The free end of a ball screw whips unless something steadies it inside the hollow rod that slides over it. Measured from the screw's 16 mm shoulder, its end journal is 10 mm in diameter and 12 mm long, closed by a retaining clip 16 mm across. The rod's bore is 25.4 mm; it slides past at up to 250 mm/s while the journal turns at 3,000 rpm, and the air trapped ahead of the screw must get past as it does. There is some grease but no regular oiling, and the rod must not be scored. Make 1,000 a year.

Two motions meet here: the journal turns at 3,000 rpm, which is π x 10 mm x 50 per second = 1.6 m/s, and the rod slides along. Acetal runs against steel with little grease and will not score the bore, and a plain bush shape turns quickly from rod.

The outside is 24.9 mm, leaving 0.25 mm all round, so it catches whip without dragging. The 10.1 mm bore runs loose on the journal, and the 11.8 mm length leaves 0.2 mm of end play under the clip.

Three 2.5 mm holes add 15 mm² of air passage to the 20 mm² round the rim. They lie on a 19.5 mm circle, so their inner edges clear both the clip and the shoulder by 0.5 mm. The edges have 0.5 mm chamfers, which help it enter the rod.

CAD program (CadQuery, mm):

```python
"""Tip support."""

import cadquery as cq

LEAD_IN = 0.5
SUPPORT_D, SUPPORT_BORE, SUPPORT_LENGTH, SUPPORT_VENT_D, SUPPORT_VENT_CIRCLE = 24.9, 10.1, 11.8, 2.5, 19.5

result = (
    cq.Workplane("XY")
    .circle(SUPPORT_D / 2)
    .circle(SUPPORT_BORE / 2)
    .extrude(SUPPORT_LENGTH)
    .edges("%CIRCLE")
    .chamfer(LEAD_IN)
    .faces(">Z")
    .workplane(origin=(0, 0, 0))
    .polarArray(SUPPORT_VENT_CIRCLE / 2, 0, 360, 3)
    .hole(SUPPORT_VENT_D)
)
```
